- Closed, wipeable key surface for an instrument's front; 1,500 a year.
- Datum: the flat floor it is stuck to; u right, v up.
- Floor: 266 × 101 mm, centred at (0, -20), recessed 0.5 mm.
- Keep clear of a raised island 17.5 mm wide, round sockets at v -61 from u -124 to -89.
- Two windows lie flush with the floor: 132 × 43 mm at (-36, 0), with 128 × 39 to stay visible; 20 × 9 at (114, -62), with 14 × 4 visible.
- Switch tips, 3.5 mm wide with rims rounded to 1.2 mm, end 0.3 mm above the floor and travel 0.25 mm. Three menu keys: u -117, v 8, -9.5, -37. Three soft keys: v -43, u -36, -62, -88. Enter (7, -44), arrows 14.5 mm round it. Twelve digits: u 48, 68, 88; v 9, -11, -31, -51. Pulse (113, 13).
- The floor is open under each key, width × height: menu 21 × 15.5 mm; soft 24 × 17, its middle 1.5 above the key's; digits 18 × 18; pulse 21 × 21. Enter and the arrows share a cross, 42 mm from end to end, with arms 19 wide.
- At most 5 N; ethanol, bleach.

One unbroken skin keeps liquid out of 24 switches, so all the keys are embossed into a single polyester foil, 0.26 mm thick. PET stands up to ethanol and flexes without a hinge.

- Keys rise 0.5 mm. Their hollow undersides sit 0.2 mm above the switch tips, so no key is preloaded; a press moves 0.2 + 0.25 = 0.45 mm.
- A soft key's middle pip is 4 mm wide, the eight round it 3 mm. The foil can lie 0.3 mm off in its recess each way, 0.42 mm cornerwise. A 3 mm hollow clears the rounded tip by only 0.16 mm sideways and would then rest on it; the 4 mm one clears it by 0.66 mm.
- Flanks slope 35° from upright for forming. They are the thin spot: 0.26 × sin 35° = 0.15 mm.
- Shapes tell the kinds of key apart: 13 mm round digits, a 19 mm pulse key, triangles for the arrows and nine pips for each soft key. The twelve digits are alike, though, and so are the three menu keys, so these carry legends: 1 to 9 row by row, then a point, 0 and C for clear; Home, Back and Help from the top. The control board's designer is asked to give the keys these meanings. The legends are printed on the back of clear foil, where wiping can't reach them. An opaque grey ground in formable ink goes over them; it hides the switches and takes the rubbing of their tips.
- The outline stays 0.3 mm inside the recess and steps round the socket island.
- Openings match the visible areas, so the foil overlaps each window's rim and seals it: 2 mm all round on the display.

Printing comes first, then embossing; a router then cuts outline and openings. The force, about 4 N by estimate, needs a test.

The part in FreeCAD (millimetres):

```python
"""Keypad."""

import math

import FreeCAD as App
import Part
from FreeCAD import Vector

field_size = (266, 101)
field_y = -20
display_x = -36
aperture = (128, 39)
infrared_at = (114, -62)
infrared_aperture = (14, 4)
output_x = -124
output_y = -61
output_pitch = 19.05
output_w = 18
output_spots = [(output_x + x, output_y) for x in (0, output_pitch, 35)]
key_sizes = {"Menu key": (15, 12, 1), "Enter key": (15, 15, 1), "Digit key": (13, 13, 6.5), "Pulse key": (19, 19, 9.5)}
pip_d, pip_pitch, arrow_w, arrow_h, arrow_out, cursor, digit_pitch = 3, 5, 18, 10, 14.5, (7, -44), 20
middle_pip_d = 4  # clears the switch's tip wherever the foil lies in its recess


def place(x, y, z=0, turn=0):
    return App.Placement(Vector(x, y, z), App.Rotation(Vector(0, 0, 1), turn))


key_places = {
    "Menu key": [place(-117, y) for y in (8, -9.5, -37)],  # Home, Back, Help
    "Soft key": [place(display_x - 26 * k, -43) for k in range(3)],
    "Arrow key": [place(*cursor, turn=a) * place(0, arrow_out) for a in range(0, 360, 90)],
    "Enter key": [place(*cursor)],
    "Digit key": [place(48 + digit_pitch * i, 9 - digit_pitch * j) for j in range(4) for i in range(3)],  # 1 to 9, point, 0, C
    "Pulse key": [place(113, 13)],
}
foil_t, foil_gap, emboss_h, emboss_lean = 0.26, 0.3, 0.5, 35  # the keypad is one embossed polyester foil, clear and printed on its back
emboss_in = emboss_h * math.tan(math.radians(emboss_lean))


def rounded(centres, r, z=0):
    """The outline round corner arcs of radius r, their centres given anticlockwise."""
    centres = [Vector(x, y, z) for x, y in centres]
    following = centres[1:] + centres[:1]
    normals = []
    for a, b in zip(centres, following):
        side = (b - a).normalize()
        normals.append(Vector(side.y, -side.x, 0))
    edges = []
    for i, (a, b) in enumerate(zip(centres, following)):
        before, after = normals[i - 1], normals[i]
        middle = (before + after).normalize()
        edges.append(Part.Arc(a + before * r, a + middle * r, a + after * r).toShape())
        edges.append(Part.LineSegment(a + after * r, b + after * r).toShape())
    return Part.Wire(edges)


def rectangle_centres(w, h, r):
    x, y = w / 2 - r, h / 2 - r
    return [(-x, -y), (x, -y), (x, y), (-x, y)]


def arrow_centres(r):
    """The arrow's triangle, shrunk by r towards its incentre."""
    inradius = arrow_w * arrow_h / (arrow_w + 2 * math.hypot(arrow_w / 2, arrow_h))
    y0 = -0.4 * arrow_h + inradius
    k = 1 - r / inradius
    corners = [(-arrow_w / 2, -0.4 * arrow_h), (arrow_w / 2, -0.4 * arrow_h), (0, 0.6 * arrow_h)]
    return [(k * x, y0 + k * (y - y0)) for x, y in corners]


def key_pillows(kind):
    """One key's embossing, solid, standing on z = 0."""
    if kind == "Soft key":
        steps = (-pip_pitch, 0, pip_pitch)
        pips = [(x, y, (pip_d if x or y else middle_pip_d) / 2) for x in steps for y in steps]
        return [Part.makeCone(r, r - emboss_in, emboss_h, Vector(x, y, 0)) for x, y, r in pips]
    if kind == "Arrow key":
        r = 0.8
        centres = arrow_centres(r)
    else:
        w, h, r = key_sizes[kind]
        if 2 * r == w:
            return [Part.makeCone(r, r - emboss_in, emboss_h)]
        centres = rectangle_centres(w, h, r)
    return [Part.makeLoft([rounded(centres, r), rounded(centres, r - emboss_in, emboss_h)], True, True)]


def embossing(z):
    """All the keys, solid, standing on z."""
    pillows = []
    for kind, places in key_places.items():
        for pillow in key_pillows(kind):
            pillows += [pillow.transformed((place(0, 0, z) * at).toMatrix()) for at in places]
    return pillows


apertures = {(display_x, 0): aperture, infrared_at: infrared_aperture}


def make_foil():
    """The keypad is cut away round the output and over both windows."""
    x, y0, y1 = field_size[0] / 2 - foil_gap, field_y - field_size[1] / 2 + foil_gap, field_y + field_size[1] / 2 - foil_gap
    r = output_w / 2 + foil_gap
    step_x, step_y = output_spots[2][0] + r, output_y + r
    foil = Part.makeBox(2 * x, y1 - y0, foil_t, Vector(-x, y0, 0))
    foil = foil.cut(Part.makeBox(step_x + x, step_y - y0, foil_t, Vector(-x, y0, 0)))

    step = Vector(step_x, step_y, foil_t / 2)
    uprights = [e for e in foil.Edges if abs(e.Length - foil_t) < 1e-4]
    foil = foil.makeFillet(2, [e for e in uprights if e.CenterOfMass.distanceToPoint(step) > 0.01])
    foil = foil.makeFillet(r, [e for e in foil.Edges if e.CenterOfMass.distanceToPoint(step) < 0.01])

    windows = []
    for at, (w, h) in apertures.items():
        window = Part.Face(rounded(rectangle_centres(w, h, 1), 1)).extrude(Vector(0, 0, foil_t))
        windows.append(window.translated(Vector(*at, 0)))
    return foil.cut(windows)


def make_keypad():
    """Stuck over the bezel's field and the rims of both windows, it closes the face against spills."""
    foil = make_foil().fuse(embossing(foil_t)).removeSplitter()
    return foil.cut(embossing(0)).removeSplitter()


result = make_keypad()
Part.show(result)
```
